Water connection for the fire sprinkler in a gas cabinet's roof.

- It sits in a 3 mm stainless plate, in a hole of 26.2 mm. Datum: the plate's underside, z up.
- From below: a sprinkler with an R1/2 thread that reaches z 12, its hexagon ending at z -2.
- From above: the site's water pipe, G1/2, needing up to 15 mm of thread.
- The plate must stay gas-tight round it, and neither thread may loosen when the other is tightened.
- Water at up to 1 MPa, standing for years. Indoors, 5 to 40 °C.
- Yearly need: 200.

Water stands in this piece for years and it is joined to a stainless plate, so it is 304, turned from bar, welded in and passivated. Being welded, it cannot turn when either pipe is tightened.

The body is 28 in diameter and 36 long overall. Its lowest 3 mm are turned down to 26, which drops into the 26.2 hole and ends flush with the plate's underside. The 1 mm shoulder sets the height and gives the weld a corner to run in.

Both ends have 15 mm of G1/2 thread. The 6 mm between them stay at the 19.1 core bore, so neither pipe can be screwed through into the other. The thinnest wall, at the spigot, is (26 - 20.96)/2 = 2.5 mm. At 1 MPa it carries about 4 MPa, so the threads and not the pressure set the size.

The model, in CadQuery:

```python
"""Sprinkler socket."""

import cadquery as cq

WALL = 3
WATER_D = 20.955
WATER_CORE = 19.1
WATER_DEPTH = 15
SOCKET_D = 28
SOCKET_L = 36

socket = (
    cq.Workplane("XY")
    .circle((SOCKET_D - 2) / 2)
    .extrude(WALL)
    .faces(">Z")
    .workplane()
    .circle(SOCKET_D / 2)
    .extrude(SOCKET_L - WALL)
    .faces("<Z or >Z")
    .edges()
    .chamfer(0.5)
)

# G1/2 at both ends
socket = socket.faces(">Z").workplane().cboreHole(WATER_CORE, WATER_D, WATER_DEPTH)
socket = socket.faces("<Z").workplane().hole(WATER_D, WATER_DEPTH)

result = socket
```
